- One of four guides on which a vacuum oven's window pane floats, so that springs can lay it on the chamber's gasket.
- Datum: the rear face of the door's inner panel. In front of this 0.6 mm sheet lie a 1 mm flange and an M5 nut, 3.6 mm deep in all.
- A coil spring, 9 mm inside and 11 mm outside, sits round the rod. With the door latched it is 28 mm long and pushes with 18.6 N.
- It pushes a carrier plate, 1.5 mm thick with an 8.6 mm hole, whose near face is then at 32 mm. With the door open, the plate must stop exactly 3 mm further out, against an M5 washer and lock nut, 6 mm high together.
- Side load: 15 N from the pane's weight, up to 36 mm out.
- Slides dry: no grease.
- 1600 a year.

Turned from 13 mm hexagon bar, the rod gets its spanner flats without milling. They remain on a collar 4 mm thick, which also seats the 11 mm spring and leaves it the 28 mm it needs.

The shaft is 8 mm. It leaves 0.3 mm all round in the carrier's hole, so the pane can tilt to meet the gasket, and 0.5 mm inside the spring. It ends in a shoulder at 36.5 mm. The washer is locked against that, so the 3 mm of travel comes from a turned length and not from how far someone screws a nut.

Both ends are M5: 7 mm for the door's nut, 9 mm for washer and lock nut. The collar, pulled tight on the panel, takes the bending. Even without it, the thread's 3.8 mm relief would see 15 N x 36 mm / 5.4 mm³ = 100 MPa, which stainless 304 bears. Passivated, it needs no coat that the plate could rub off.

CAD program (FreeCAD, mm):

```python
"""Rod."""

import math
import FreeCAD as App
import Part
from FreeCAD import Vector

PITCH = {3: 0.5, 4: 0.7, 5: 0.8, 6: 1}
MOUTH_Y = 48
GASKET_T = 2.5
BEAD_R = 3
DOOR_GAP = 5
GLASS_T = 12
PAD_T = 2
GLASS_Y = MOUTH_Y - GASKET_T - BEAD_R - GLASS_T
CARRIER_T = 1.5
CARRIER_Y = GLASS_Y - PAD_T - CARRIER_T
ROD_D = 8
ROD_COLLAR = 4
FLOAT_OUT = 3
ROD_FLATS, ROD_FOOT, ROD_TIP = 13, 7, 9  # M5 at both ends
ROD_L = CARRIER_Y + CARRIER_T + FLOAT_OUT + DOOR_GAP


def turned(*points):
    """Half section (radius, height) of a turned piece, to revolve about z."""
    corners = [Vector(x, 0, z) for x, z in points]
    return Part.Face(Part.makePolygon(corners + corners[:1]))


def hexagon(flats, z=0):
    radius = flats / 2 / math.cos(math.radians(30))
    corners = [Vector(radius * math.cos(math.radians(a)), radius * math.sin(math.radians(a)), z)
               for a in range(0, 360, 60)]
    return Part.Face(Part.makePolygon(corners + corners[:1]))


def stud(d, pitch, shoulder, tip):
    """Profile points of an outside thread, from the relief at its shoulder to the chamfer at its tip."""
    way, depth = math.copysign(1, tip - shoulder), 0.75 * pitch
    relief = shoulder + way * 2 * pitch
    return [(d / 2 - depth, shoulder), (d / 2 - depth, relief), (d / 2, relief), (d / 2, tip - way * depth), (d / 2 - depth, tip)]


def collar(flats, start, end):
    """Profile points over hexagon bar: a chamfer of 30 degrees on its corners at each face."""
    inner, outer = flats / 2 - 0.25, flats * 0.6
    drop = math.copysign((outer - inner) * math.tan(math.radians(30)), end - start)
    return [(inner, start), (outer, start + drop), (outer, end - drop), (inner, end)]


r = ROD_D / 2
section = turned((0, -ROD_FOOT), *stud(5, PITCH[5], 0, -ROD_FOOT)[::-1], *collar(ROD_FLATS, 0, ROD_COLLAR), (r, ROD_COLLAR),
                 (r, ROD_L - 0.3), (r - 0.3, ROD_L), *stud(5, PITCH[5], ROD_L, ROD_L + ROD_TIP), (0, ROD_L + ROD_TIP))
part = section.revolve(Vector(0, 0, 0), Vector(0, 0, 1), 360)
part = part.common(hexagon(ROD_FLATS, -2 * ROD_L).extrude(Vector(0, 0, 4 * ROD_L)))

result = part
Part.show(result)
```
